An upper tank on a floor scrubber collects at least 100 litres of dirty water under 0.15 bar of suction and is cleaned by hand from above; 400 are needed a year, and places are x/y/z in mm (ahead of the rear axle, left of centre, above the floor). It lies on the tank below at z 803 up to x 659, rising to 862 at x 845, and meets pipes of 50 (500/0) and 38 (10/60) in its floor, 38 at 18/205/1150 and an upright 40 duct at 770/0. M6 bolts carry floor stiffeners (x 85, 312, 565; y 0, ±150), a blower (x 352, 400; y ±72) and a box (-47/±170/832, 905); M8 bolts a console (18/±118/1046, 18/±76/1200); M5 screws a lid hinge (x 124.5 to 469.5 by 115, y -252, z 1214) and a clip (18/224/1190); a head bolts at 624/±240/1135, 1190, beside an M16 level switch at 624/40/1100.

Suction on large flat walls, water inside and 400 a year call for a seamless shell with cheap tools, so it is rotationally moulded in HDPE. The wall is 8 thick. Between stiffeners 253 apart the floor sees (0.015 × 253² / 12) / (8² / 6) = 7.5 MPa. Edges are rounded 13 outside and 5 inside, which keeps the wall even round them.

The mouth is 400 × 380 with 50 corners, wide enough for an arm and a hose. A groove 14 wide and 3 deep is routed round it for the lid's seal and leaves 5 of wall.

Bolts into a bare 8 mm wall would pull out or leak. Their places are therefore drilled 12, 15 and 19 for blind welded bosses that hold M5, M6 and M8 inserts, and 28 for the switch's port. The head's four bolts pass through plain 6.6 holes at least 35 above the level switch, where sealing washers suffice.

The model, in build123d:

```python
"""Recovery tank."""

import functools
import math
from bisect import bisect
from build123d import *

UP, DOWN, AHEAD, BACK, LEFT, RIGHT = (0, 0, 1), (0, 0, -1), (1, 0, 0), (-1, 0, 0), (0, 1, 0), (0, -1, 0)
SIDES = (-1, 1)  # right, left
CLEAR = {3: 3.4, 4: 4.5, 5: 5.5, 6: 6.6, 8: 9, 10: 11}
BOSS = {5: (12, 11), 6: (15, 15), 8: (19, 19), 16: (28, 16)}  # spin-welded plugs: diameter, length. Each holds an insert over its whole length, shut off from the water; the largest is a threaded port
PILOT_D = 1.9
TANK_WALL = 8
EDGE_R = 13  # keeps the tanks' wall even round each corner
BODY_HALF, BODY_REAR, TAPER_X = 310, -200, 640
SILL_Z, NOSE_Z, SLOT_Z, SEAM_Z, BROW_Z = 344, 142, 350, 803, 860
DOOR_LEAN, JAMB_X, HINGE_GAP = 9, 957, 8
BAY_HALF = 195
BAY_WAIST_Z, BAY_DRAFT = 470, 1.5  # the bay is narrowest where the mould's two cores meet
BULKHEAD_X = (622, 690)
STEP_X, EAR_Z = -52, (846, 934)
SEAM_BENDS = [(665, 400), (845, 80)]  # x and radius where the seam between the tanks rises
DOOR_Z = (418, 849)
DOOR_HINGE_Y, DOOR_HINGE_Z, DOOR_HINGE_LENGTH, CATCH_AT = -253, 614, 310, (222, 640)
HINGE_R = HINGE_GAP / 2
LEAF_T = 2
LEAF_HOLE_X = 30
LOCK_AT = (120, 392)
LOCK_X = 992
LOCK_BRACKET = (44, 3, 24)
FILLER_AT, FILLER_D = (-125, 252), 50
OUTLET_AT = (973, 238)
OUTLET_D = 16
OUTLET_HEADINGS = (-135, 180)
SIGHT_TOP = (-120, 824)
TOP_HALF, WAIST_HALF, TOP_X = 298, 280, (18, 624)
WAIST_Z, LEDGE_Z, EAVE_Z, TOP_Z, TOP_FLAT = 956, 1012, 1203, 1246, 236
SHOULDER_Z, SEAT_Z, LID_X = 934, 1214, (58, 556)
SHOULDER = [(780, 308, 1018, 2.8), (WAIST_Z, WAIST_HALF, 872, 2.8)]
TANK_REAR = STEP_X + 5
MOUTH_X = 307
MOUTH = (400, 380)
MOUTH_R = 50
SEAL = (8, 22)
SEAL_GROOVE = 3
LID_HINGE_Y, LID_HINGE_LENGTH = -282, 460
HEAD_X = TOP_X[1]
HEAD_Z = SHOULDER_Z + 1
CAMERA_Z = 1052
FACETS = [(0, 20, 921, 0), (21, 24, 904, 132), (58, 27, 832, 283)]  # heading, overhang, and a point at the cameras' height
PEEP_D = 16
CAMERA_SCREWS = (54, 36)
LATCH_DROP = 110
HATCH_D, HATCH_Y, HATCH_Z = 114, (-140, 140, 0), 1085  # a hand hole behind each camera
HEAD_SCREWS = [(s * 240, z) for s in SIDES for z in (1135, 1190)]  # above the highest water
CONDUIT_X, CONDUIT_D, CONDUIT_Z = 770, 40, (820, 950)
POD_Y = (200, 324)
POD_BOLTS = [(-110, 285), (125, 285), (55, 240)]
TANK_BOLTS = [(x, s * 255) for x in (-150, 160) for s in SIDES]
NOSE_BOLTS = [(x, s * y) for x, y in ((1005, 180), (1070, 60)) for s in SIDES]
SUCTION_D = 38
COVER_KNOBS = [(s * 230, z) for s in SIDES for z in (400, 620)]
PANEL_SCREWS = [(s * 230, z) for s in SIDES for z in (680, 775)]
TIE_X = (85, 312, 565)
TIE_Y = (-150, 0, 150)
TIE_REACH = 34
PIPE_X = 500
PIPE_D = 50
BLOWER_SCREWS = [(x, s * 72) for x in (352, 400) for s in SIDES]
INLET_AT = (205, 1150)
DRAIN_AT = (10, 60)
DRAIN_CAP_AT, DRAIN_CLIP_REACH = (256, 1190), 32  # the hose's end hangs above the highest water
HIGH_SWITCH_AT, LOW_SWITCH_AT = (40, 1100), (835, 215)
BOX_POSTS = [(s * 170, z) for s in SIDES for z in (832, 905)]
PANEL_HOLE_D = 22.5
PANEL_KEY_D = 3.2
PANEL_KEY = Pos(PANEL_HOLE_D / 2, 0)
HEAD_STOP_AT = (700, 1120)
CONSOLE_BOLTS = [(s * y, z) for s in SIDES for y, z in ((118, 1046), (76, 1200))]
PLATE_BOLTS = [(s * 166, z) for s in SIDES for z in (470, 750)]


def polar(r, degrees):
    return r * math.cos(math.radians(degrees)), r * math.sin(math.radians(degrees))


def corners_of(width, height, centre=(0, 0)):
    return [(centre[0] + s * width / 2, centre[1] + t * height / 2) for s in SIDES for t in SIDES]


def at(x, y, z, way=UP, x_dir=None):
    """A place whose own z points that way."""
    return Plane((x, y, z), x_dir=x_dir or (LEFT if abs(Vector(way).normalized().X) > 0.99999 else (Vector(AHEAD) - Vector(way).normalized() * Vector(way).normalized().X)), z_dir=way).location


def spots(points, level, way=UP):
    """Places on a face that looks along an axis; the points are its other two coordinates."""
    k = [abs(v) for v in way].index(1)
    return [at(*p[:k], level, *p[k:], way) for p in points]


def moved(places, by):
    """The same places, further out along their own z."""
    return [p * Pos(0, 0, by) for p in places]


def within(outer, inner):
    return [a * b for a in outer for b in inner]


def both(half, index=0):
    """Half an outline and its mirror image; index names the coordinate that changes sign."""
    return [*half, *(tuple(-v if k == index else v for k, v in enumerate(c)) for c in reversed(half))]


def outline(corners, inset=0.0):
    """A face through corners (u, v) or (u, v, radius); inset moves every side inward."""
    rows = [(Vector(c[0], c[1]), c[2] if len(c) > 2 else 0) for c in corners]
    if sum(a[0].cross(b[0]).Z for a, b in zip(rows, rows[1:] + rows[:1])) < 0:
        rows.reverse()
    turns = []
    for (before, _), (p, r), (after, _) in zip(rows[-1:] + rows[:-1], rows, rows[1:] + rows[:1]):
        a, b = (p - before).normalized(), (after - p).normalized()
        turn = math.atan2(a.cross(b).Z, a.dot(b))
        p += (Vector(-a.Y, a.X) + Vector(-b.Y, b.X)) * (inset / (1 + a.dot(b)))
        r = max(r - inset * math.copysign(1, turn), 0) if r else 0
        run = r * math.tan(abs(turn) / 2)
        turns.append((p - a * run, a, p + b * run))
    edges = []
    for (start, way, end), (following, _, _) in zip(turns, turns[1:] + turns[:1]):
        if (end - start).length > 1e-6:
            edges.append(Edge.make_tangent_arc(start, way, end))
        if (following - end).length > 1e-6:
            edges.append(Edge.make_line(end, following))
    return Face(Wire(edges))


def oblong(u0, u1, v0, v1, r=0):
    return [(u0, v0, r), (u1, v0, r), (u1, v1, r), (u0, v1, r)]


def across(corners, inset=0.0, y0=-500, y1=500):
    """A side outline (x, z) drawn out from y0 to y1."""
    return Solid.extrude(Plane.XZ.offset(-y0) * outline(corners, inset), (0, y1 - y0, 0))


def along(corners, inset, x0, x1):
    """A cross outline (y, z) drawn out from x0 to x1."""
    return Solid.extrude(Plane.YZ.offset(x0) * outline(corners, inset), (x1 - x0, 0, 0))


def upright(corners, inset, z0, z1):
    """A plan outline (x, y) drawn out from z0 to z1."""
    return Solid.extrude(Plane.XY.offset(z0) * outline(corners, inset), (0, 0, z1 - z0))


def rod(d, start, end):
    start, end = Vector(start), Vector(end)
    return Solid.make_cylinder(d / 2, (end - start).length, Plane(start, z_dir=end - start))


def sharp_edges(solid):
    """The edges at which two faces meet with a crease."""
    faces = {}
    for face in solid.faces():
        for edge in face.edges():
            faces.setdefault(edge, []).append(face)
    return [e for e, f in faces.items() if len(f) == 2 and f[0].normal_at(e @ 0.5).dot(f[1].normal_at(e @ 0.5)) < 0.97]


def eased(rows, where):
    """The row at a place between the given rows, on curves that never overshoot them."""
    rates = [[(v - u) / (b[0] - a[0]) for u, v in zip(a, b)] for a, b in zip(rows, rows[1:])]
    slopes = [rates[0], *([2 * p * q / (p + q) if p * q > 0 else 0 for p, q in zip(a, b)] for a, b in zip(rates, rates[1:])), rates[-1]]
    k = min(max(bisect([r[0] for r in rows], where) - 1, 0), len(rows) - 2)
    h = rows[k + 1][0] - rows[k][0]
    t = (where - rows[k][0]) / h
    return [(1 + 2 * t) * (1 - t) ** 2 * a + t * (1 - t) ** 2 * h * p + t * t * (3 - 2 * t) * b + t * t * (t - 1) * h * q
            for a, b, p, q in zip(rows[k], rows[k + 1], slopes[k], slopes[k + 1])][1:]


def nose_point(rows, degrees, z):
    """The skin at height z, from 0 degrees at the tip to 90 where the straight side begins."""
    half, tip, n = eased(rows, z)
    c, s = polar(1, degrees)
    r = (abs(c) ** n + abs(s) ** n) ** (-1 / n)
    return Vector(TAPER_X + (tip - TAPER_X) * r * c, half * r * s, z)


def nose_normal(rows, degrees, z):
    around = nose_point(rows, degrees + 0.01, z) - nose_point(rows, degrees - 0.01, z)
    return around.cross(nose_point(rows, degrees, z + 0.5) - nose_point(rows, degrees, z - 0.5)).normalized()


def nose_section(rows, z, wall, rear):
    points = []
    for degrees in range(-90, 91, 10):
        normal = nose_normal(rows, degrees, z)
        flat = Vector(normal.X, normal.Y)
        points.append(nose_point(rows, degrees, z) - flat * (wall / flat.dot(flat)))
    step = (eased(rows, z)[1] - TAPER_X) * math.radians(10)
    curve = Edge.make_spline(points, [Vector(step, 0), Vector(-step, 0)], parameters=list(range(len(points))), scale=False)
    corners = [points[-1], Vector(rear, points[-1].Y, z), Vector(rear, points[0].Y, z), points[0]]
    return Wire([curve, *(Edge.make_line(a, b) for a, b in zip(corners, corners[1:]))])


def jamb_x(z):
    """The leaning face of the lower body on which the door shuts."""
    return JAMB_X - (z - SLOT_Z) * math.tan(math.radians(DOOR_LEAN))


def seam(gap=0):
    (x0, r0), (x1, r1) = SEAM_BENDS
    return [(x0 - 3 * gap, SEAM_Z, r0), (x1, BROW_Z + gap, r1)]


def bay_half(z):
    return BAY_HALF + abs(z - BAY_WAIST_Z) * math.tan(math.radians(BAY_DRAFT))


def on_bay_wall(x, z, side):
    return at(x, side * bay_half(z), z, (0, -side, math.copysign(math.tan(math.radians(BAY_DRAFT)), z - BAY_WAIST_Z)))


@functools.cache
def recovery_tank_room():
    (z0, half0, *_), (x0, x1) = SHOULDER[0], TOP_X
    cross = both([(half0, z0), (WAIST_HALF, WAIST_Z, 80), (WAIST_HALF, LEDGE_Z - 22, 6), (TOP_HALF, LEDGE_Z, 16), (TOP_HALF, EAVE_Z, 16), (TOP_FLAT, TOP_Z, 16)])
    side = [(TANK_REAR, SEAM_Z, 16), *seam(2), (1100, BROW_Z + 2), (1100, SHOULDER_Z), (x1, SHOULDER_Z, 3), (x1, TOP_Z + 30), (LID_X[1] + 4, TOP_Z + 30),
            (LID_X[1] + 4, SEAT_Z, 3), (LID_X[0] - 4, SEAT_Z, 3), (LID_X[0] - 4, TOP_Z + 30), (x0, TOP_Z + 30), (x0, WAIST_Z, 25), (TANK_REAR, EAR_Z[1] - 10, 16)]
    waist = SHOULDER_Z + 10
    with BuildPart() as room:
        add(Solid.make_loft([nose_section(SHOULDER, z0 + (waist - z0) * k / 4, TANK_WALL, TANK_REAR - 20) for k in range(5)]))
        add(along(cross, TANK_WALL, TANK_REAR - 20, x1 + 10).split(Plane.XY.offset(waist)))
        add(across(side, TANK_WALL), mode=Mode.INTERSECT)
        fillet(sharp_edges(room.part), EDGE_R - TANK_WALL)
    return room.part


def recovery_tank_form():
    """The outside of the upper tank: an even wall round its room."""
    with BuildPart() as form:
        add(recovery_tank_room())
        offset(amount=TANK_WALL)
    return form.part


def facet_plane(heading, overhang, x, y, z=CAMERA_Z):
    """A facet of the head, its normal outward and down."""
    (c, s), (flat, drop) = polar(1, heading), polar(1, overhang)
    return Plane((x, y, z), x_dir=(-s, c, 0), z_dir=(c * flat, s * flat, -drop))


def on_jamb(y, z, out=0.0):
    """A place on the door's jamb: its own x to the left, its own z out of the jamb."""
    ahead, rise = polar(1, DOOR_LEAN)
    return at(jamb_x(z), y, z, (ahead, 0, rise), LEFT) * Pos(0, 0, out)


def leaf_holes(length, moving):
    """The four screw places of a hinge leaf, on its inner face; the two leaves' screws miss each other."""
    way = 1 if moving else -1
    return [at(LEAF_HOLE_X, way * (HINGE_R - LEAF_T), length * k / 8 + way * 10, (0, -way, 0)) for k in (-3, -1, 1, 3)]


LID_HINGE = Plane((sum(LID_X) / 2, LID_HINGE_Y, SEAT_Z + HINGE_R), x_dir=LEFT, z_dir=AHEAD).location
DOOR_HINGE = on_jamb(DOOR_HINGE_Y, DOOR_HINGE_Z, HINGE_R) * Rot(90, 0, 0)
LID_LEAVES = [within([LID_HINGE], leaf_holes(LID_HINGE_LENGTH, moving)) for moving in (False, True)]
DOOR_LEAVES = [within([DOOR_HINGE], leaf_holes(DOOR_HINGE_LENGTH, moving)) for moving in (False, True)]
CATCH, STRIKER = on_jamb(*CATCH_AT), on_jamb(*CATCH_AT, HINGE_GAP) * Rot(180, 0, 0)
TIES = [Pos(x, 0, SEAM_Z) for x in TIE_X]
TIE_WALL_HOLES, TIE_TANK_HOLES = [Pos(0, 0, -SEAM_Z) * on_bay_wall(0, SEAM_Z - TIE_REACH, s) for s in SIDES], spots([(0, y) for y in TIE_Y], 0, DOWN)
LOCK_SCREWS = [(LOCK_X + LOCK_BRACKET[2], LOCK_AT[0] + s * 11) for s in SIDES]
DRAIN_CAP = at(TOP_X[0], *DRAIN_CAP_AT, BACK, LEFT)
DRAIN_CLIP_HOLE, HEAD_STOP = DRAIN_CAP * Pos(-DRAIN_CLIP_REACH, 0), at(HEAD_STOP_AT[0], TOP_HALF, HEAD_STOP_AT[1], LEFT)
EAR_SLOPE = (EAR_Z[1] - EAR_Z[0]) / (STEP_X - BODY_REAR)
FILLER = at(*FILLER_AT, EAR_Z[0] + EAR_SLOPE * (FILLER_AT[0] - BODY_REAR), (-EAR_SLOPE, 0, 1))
OUTLETS = [at(OUTLET_AT[0], s * OUTLET_AT[1], NOSE_Z, DOWN, (*polar(1, heading), 0)) for s, heading in zip(SIDES, OUTLET_HEADINGS)]
SIGHT_ELBOW = at(SIGHT_TOP[0], -BODY_HALF, SIGHT_TOP[1], RIGHT, (-1, 0, -2))
LOW_SWITCH, HIGH_SWITCH = on_bay_wall(*LOW_SWITCH_AT, -1), at(TOP_X[1], *HIGH_SWITCH_AT, AHEAD)
CAMERAS = [facet_plane(s * h, o, x, s * y).location for s, (h, o, x, y) in ((-1, FACETS[1]), (1, FACETS[1]), (1, FACETS[0]))]
CAMERA_HOLES = within(CAMERAS, spots(corners_of(*CAMERA_SCREWS), 0))
LATCH = CAMERAS[2] * Pos(0, -LATCH_DROP)
INSERTS = {
    "Solution tank": {8: spots(TANK_BOLTS, SILL_Z, DOWN) + spots(NOSE_BOLTS, NOSE_Z, DOWN) + spots(COVER_KNOBS, BODY_REAR, BACK),
                      6: spots(PLATE_BOLTS, BULKHEAD_X[1], AHEAD) + spots(PANEL_SCREWS, BODY_REAR, BACK) + within(TIES, TIE_WALL_HOLES),
                      5: moved(DOOR_LEAVES[0], -LEAF_T) + [CATCH], OUTLET_D: [*OUTLETS, SIGHT_ELBOW, LOW_SWITCH]},
    "Recovery tank": {8: spots(CONSOLE_BOLTS, TOP_X[0], BACK),
                      6: within(TIES, TIE_TANK_HOLES) + spots(BLOWER_SCREWS, SEAM_Z, DOWN) + spots(BOX_POSTS, TANK_REAR, BACK),
                      5: moved(LID_LEAVES[0], -LEAF_T) + [DRAIN_CLIP_HOLE], OUTLET_D: [HIGH_SWITCH]},
    "Head": {6: spots(HEAD_SCREWS, HEAD_X, BACK)},
    "Door": {5: moved(DOOR_LEAVES[1], -LEAF_T) + [STRIKER] + spots(LOCK_SCREWS, DOOR_Z[0], DOWN)},
    "Lid": {5: moved(LID_LEAVES[1], -LEAF_T)},
    "Left pod": {8: spots(POD_BOLTS, POD_Y[0], RIGHT)},
    "Right pod": {8: spots(POD_BOLTS, -POD_Y[0], LEFT)},
}
PORTS = {
    "Solution tank": [(FILLER_D, [FILLER], 10)],
    "Recovery tank": [(PIPE_D, [at(PIPE_X, 0, SEAM_Z, DOWN)], 10), (SUCTION_D, [at(*DRAIN_AT, SEAM_Z, DOWN), at(TOP_X[0], *INLET_AT, BACK)], 10),
                      (CONDUIT_D, [at(CONDUIT_X, 0, SHOULDER_Z)], SHOULDER_Z - CONDUIT_Z[0]), (CLEAR[6], spots(HEAD_SCREWS, TOP_X[1], AHEAD), 10)],
    "Head": [(CONDUIT_D + 6, [at(CONDUIT_X, 0, HEAD_Z, DOWN)], 7), (CLEAR[4], CAMERA_HOLES, 7), (PEEP_D, CAMERAS[2:], 7), (PILOT_D, [LATCH], 7),
             (PANEL_KEY_D, [HEAD_STOP * PANEL_KEY], 7), (PANEL_HOLE_D, [HEAD_STOP], 7), (HATCH_D, spots([(y, HATCH_Z) for y in HATCH_Y], HEAD_X, BACK), 7)],
}


def hole_list(name):
    return [(BOSS[m][0], places, 10) for m, places in INSERTS[name].items()] + PORTS.get(name, [])


def drill_moulding(name):
    add([p * rod(d, (0, 0, 1), (0, 0, -depth)) for d, places, depth in hole_list(name) for p in places], mode=Mode.SUBTRACT)


def mouth():
    return oblong(MOUTH_X - MOUTH[0] / 2, MOUTH_X + MOUTH[0] / 2, -MOUTH[1] / 2, MOUTH[1] / 2, MOUTH_R)


with BuildPart() as part:
    add(recovery_tank_form())
    add(recovery_tank_room(), mode=Mode.SUBTRACT)
    add(upright(mouth(), 0, SEAT_Z - 12, SEAT_Z + 1), mode=Mode.SUBTRACT)
    add(upright(mouth(), -SEAL[1], SEAT_Z - SEAL_GROOVE, SEAT_Z + 1) - upright(mouth(), -SEAL[0], 0, TOP_Z), mode=Mode.SUBTRACT)  # holds the lid's seal
    drill_moulding("Recovery tank")

result = part.part
```
